Design a hand-tightened fastening that grips and seals a square-cut fluoropolymer tube, 6.35 ± 0.1 mm outside, in the port of an acid valve.

The port, measured back from its end face:

- a coned mouth, 8.5 mm at the face and narrowing at 20° a side into a tube socket of about 6.8 mm;
- a plain nose, 9.5 mm diameter and 1.8 mm long;
- then 11.2 mm of male 7/16-20 UNF thread (11.11 × 1.27 mm).

The nose is only 0.5 mm thick at the face and must not spread. Pressure of 3.45 bar at 65 °C pushes the tube out with 10.9 N. The fastening touches hydrofluoric and nitric acid; metal and fillers are out.

Users wear wet gloves and have no torque wrench, so they must feel when it is tight. The valve's handle passes 13.2 mm above the port axis. One goes with each valve, 5,000 a year.

One moulded PFA nut does the whole job, with the ferrule as part of it, so there is no loose piece to drop. An unscrewing core forms the thread, collar and ferrule.

The ferrule stands 2.5 mm out from the nut's floor and is 7.8 mm across at its tip. From first touch on the cone, 1¼ turns push it in 1.59 mm and wedge it by about 1 mm on the diameter. Its 6.45 mm edge just admits the largest tube, then sinks into it. The floor then meets the port's nose, which is the stop the user feels. Grip on a hot tube has to be tested.

A 9.65 mm collar round the nose keeps it from spreading. It lies inside the thread's crests, so the core can unscrew.

Six lobes, 18.4 mm across, give wet gloves a hold and pass 4 mm under the handle. A 0.4 mm bevel starts the tube.

The part in CadQuery (millimetres):

```python
"""Nut. Its open end on z = 0, the tube entering from +z."""

from math import cos, pi, radians, sin, tan
import cadquery as cq

DRAFT, PIN_DRAFT = 1, 0.5  # degrees
EDGE = 0.3
CORNER_R = 0.2  # inside corner where the ferrule meets the nut's floor
THREAD_D = 11.11
PITCH = 1.27
MOUTH_D, CONE = 8.5, 20
NUT_D, NUT_L, NUT_CHAMFER = 18.4, 14.6, 0.3
NUT_AF, FLATS_L, RUN_OUT = 16.7, 2.5, 1.5
LOBES, FLUTE_D, FLUTE_R, LOBE_R = 6, 15, 9, 1
TUBE_HOLE_D = 6.6
TUBE_LEAD = 0.4  # starts a square-cut tube
NUT_DEPTH, COLLAR_D, COLLAR_L = 11.6, 9.65, 1.5
FERRULE_D, FERRULE_TIP_D = 8.3, 7.8
BITE_D, BITE_L = 6.45, 0.5  # the ferrule's biting edge passes tube of 6.35 +-0.1
MAKE_UP = 1.25  # turns from the ferrule's first touch until the nut's floor meets the nose


def slope(angle):
    return tan(radians(angle))


FERRULE_IN = (MOUTH_D - FERRULE_TIP_D) / 2 / slope(CONE)
FERRULE_Z = NUT_DEPTH - MAKE_UP * PITCH - FERRULE_IN
COLLAR_Z = NUT_DEPTH - COLLAR_L


def turned(points):
    """A solid of revolution about z from its (radius, z) profile."""
    return cq.Workplane("XZ").polyline(points).close().revolve(360, (0, 0, 0), (0, 1, 0))


def nut_hollow():
    """The room round the ferrule: the thread, then a collar within its minor diameter that backs the port's nose."""
    hollow = turned([
        (0, 0), (THREAD_D / 2 + EDGE, 0), (THREAD_D / 2, EDGE), (THREAD_D / 2, COLLAR_Z),
        (COLLAR_D / 2 + COLLAR_L * slope(DRAFT), COLLAR_Z), (COLLAR_D / 2, NUT_DEPTH),
        (FERRULE_D / 2, NUT_DEPTH), (FERRULE_TIP_D / 2, FERRULE_Z), (0, FERRULE_Z),
    ])
    return hollow.faces(">Z").edges(cq.selectors.RadiusNthSelector(0)).fillet(CORNER_R)


def nut_outline(z):
    """The nut's outer section at height z."""
    lean = z * slope(PIN_DRAFT)
    outline = cq.Sketch().circle(NUT_D / 2 - lean)
    if z <= FLATS_L:
        corner_r = (NUT_AF / 2 - lean) / cos(pi / LOBES)
        angles = [(2 * i + 1) * pi / LOBES for i in range(LOBES)]
        corners = [(corner_r * cos(a), corner_r * sin(a)) for a in angles]
        outline = outline.polygon([*corners, corners[0]], mode="i")
    else:
        outline = outline.parray(FLUTE_D / 2 + FLUTE_R, 0, 360, LOBES).circle(FLUTE_R + lean, mode="s")
    outline = outline.reset().vertices().fillet(LOBE_R - lean).reset()
    return outline.moved(cq.Location((0, 0, z)))


hollow = nut_hollow()
entry_r = TUBE_HOLE_D / 2 + (NUT_L - FERRULE_Z - BITE_L) * slope(PIN_DRAFT)

# A hexagon at the open end; hollow flutes run out of its flats and leave rounded lobes
nut = (
    cq.Workplane("XY")
    .placeSketch(*[nut_outline(z) for z in (0, FLATS_L, FLATS_L + RUN_OUT, NUT_L)])
    .loft(ruled=True)
    .faces(">Z").edges().fillet(EDGE)
)

# Bevel on the lobes at the open end
bevel = turned([
    (NUT_D / 2 - NUT_CHAMFER, 0), (NUT_D / 2 + NUT_CHAMFER, 0), (NUT_D / 2 + NUT_CHAMFER, 2 * NUT_CHAMFER),
])
nut = nut.cut(bevel).cut(hollow)

# Tube hole: a lead-in outside, and a biting edge at the ferrule's tip
tube_hole = turned([
    (0, FERRULE_Z), (BITE_D / 2, FERRULE_Z), (TUBE_HOLE_D / 2, FERRULE_Z + BITE_L),
    (entry_r, NUT_L - TUBE_LEAD), (entry_r + TUBE_LEAD, NUT_L), (0, NUT_L),
])
result = nut.cut(tube_hole)
```
